- A fingertip key that works the on/off switch of a mini quadcopter through its roof.
- Datum (mm): the board's top face under the centre of the switch.
- Switch: body 4.2 in x by 3.2 in y, 1.9 high. Its plunger's top is at z 2.5, takes 1.6 N to press, travels 0.2 and returns by itself.
- Roof: a ⌀6.4 hole with its rim at z 5.8. Across it in x runs a slot 8.0 × 2.4, open below, with its ceiling at z 4.8.
- During assembly the key must stand on the switch unaided while the roof is lowered over it.
- It must not fall out or turn, and the roof must never hold the switch down.
- Press: up to 15 N.
- 200,000 a year.

Assembly decides the shape as much as use does. Four legs reach down round the switch body with 0.15 mm of play, overlap it by 0.9 mm and keep the key upright until the roof is on. They end 1.0 mm above the board, so they don't bottom within the 0.2 mm travel.

Two ears, 7.6 mm across and 2 mm wide, lie in the roof's slot. They stop the key turning and trap it. Their tops are at z 4.5, leaving 0.3 mm of float, so the roof can't press on the switch.

The 6 mm cap stands 0.15 mm above the rim. Under it a 1.5 mm stem meets the plunger. At 15 N its tip sees 15 / 1.65 = 9 MPa, which is modest for ABS. All that force goes on into the switch.

The key is one ABS moulding with a power symbol sunk 0.12 mm into the top.

The part in FreeCAD (millimetres):

```python
"""Power button."""

import math
import FreeCAD as App
import Part
from FreeCAD import Vector

WALL = 1.05
DRAFT = 0.6
ROOF = 1
BUTTON_D = 6
BUTTON_TOP = 25.25
EAR_SPAN, EAR_W, EAR_TOP = 7.6, 2, 23.8
LEG_Z, LEG_W, LEG_PLAY = 20.3, 1.8, 0.15  # the button's legs straddle the switch, so that it stands while the shell is closed
SYMBOL_R, SYMBOL_W, SYMBOL_DEPTH = 1.7, 0.4, 0.12
BOARD_T = 0.8
BOARD_Z = 18.5
BOARD_TOP = BOARD_Z + BOARD_T
SWITCH = (4.2, 3.2)
SWITCH_TOP = 2.5


def lean(height, angle=DRAFT):
    return abs(height) * math.tan(math.radians(angle))


def rectangle(x0, x1, y0, y1, z):
    return Part.makePolygon([Vector(x0, y0, z), Vector(x1, y0, z), Vector(x1, y1, z), Vector(x0, y1, z), Vector(x0, y0, z)])


def drafted_bar(x0, x1, width, wide, narrow):
    """A bar along x from the level wide to the level narrow, with draft."""
    d = lean(narrow - wide)
    return Part.makeLoft([
        rectangle(x0, x1, -width / 2, width / 2, wide),
        rectangle(x0 + d, x1 - d, -width / 2 + d, width / 2 - d, narrow),
    ], True, True)


def peg(d, wide, narrow):
    """A round post or core pin that has the diameter d at the level wide."""
    radii = (d / 2, d / 2 - lean(narrow - wide))
    if wide > narrow:
        radii = radii[::-1]
    return Part.makeCone(radii[0], radii[1], abs(narrow - wide), Vector(0, 0, min(wide, narrow)))


def make_symbol(z):
    """The open ring and the bar, as a solid that goes down from the level z."""
    outer, inner = SYMBOL_R + SYMBOL_W / 2, SYMBOL_R - SYMBOL_W / 2
    gap = SYMBOL_R / 2
    y_outer, y_inner = math.sqrt(outer**2 - gap**2), math.sqrt(inner**2 - gap**2)
    a, b = Vector(-gap, y_outer, z), Vector(gap, y_outer, z)
    c, d = Vector(gap, y_inner, z), Vector(-gap, y_inner, z)
    ring = Part.Wire([
        Part.Arc(a, Vector(0, -outer, z), b).toShape(),
        Part.LineSegment(b, c).toShape(),
        Part.Arc(c, Vector(0, -inner, z), d).toShape(),
        Part.LineSegment(d, a).toShape(),
    ])

    r = SYMBOL_W / 2
    middle, half = SYMBOL_R * 0.7, SYMBOL_R * 1.3 / 2
    low, high = middle - half + r, middle + half - r
    a, b = Vector(r, low, z), Vector(r, high, z)
    c, d = Vector(-r, high, z), Vector(-r, low, z)
    slot = Part.Wire([
        Part.LineSegment(a, b).toShape(),
        Part.Arc(b, Vector(0, high + r, z), c).toShape(),
        Part.LineSegment(c, d).toShape(),
        Part.Arc(d, Vector(0, low - r, z), a).toShape(),
    ])
    return [Part.Face(wire).extrude(Vector(0, 0, -SYMBOL_DEPTH)) for wire in (ring, slot)]


def make_power_button():
    """A cap with two ears that key and trap it, a stem onto the switch and four legs round it. The ears' top is at z = 0."""
    top, foot, stem = BUTTON_TOP - EAR_TOP, LEG_Z - EAR_TOP, BOARD_TOP + SWITCH_TOP - EAR_TOP
    button = peg(BUTTON_D, -WALL, top)
    button = button.makeFillet(0.35, [e for e in button.Edges if abs(e.CenterOfMass.z - top) < 0.001])
    button = button.fuse(drafted_bar(-EAR_SPAN / 2, EAR_SPAN / 2, EAR_W, -WALL, 0)).removeSplitter()
    button = button.cut(peg(SWITCH[1] + 2 * LEG_PLAY, -WALL, top - ROOF))
    for angle in range(0, 360, 90):
        inner = SWITCH[angle % 180 // 90] / 2 + LEG_PLAY
        leg = drafted_bar(inner, inner + WALL, LEG_W, -WALL, foot)
        button = button.fuse(leg.rotated(Vector(0, 0, 0), Vector(0, 0, 1), angle)).removeSplitter()
    button = button.fuse(peg(1.5, top - ROOF, stem)).removeSplitter()
    # moulded ring and bar for the fingertip
    return button.cut(make_symbol(top)).removeSplitter()


result = make_power_button()
Part.show(result)
```
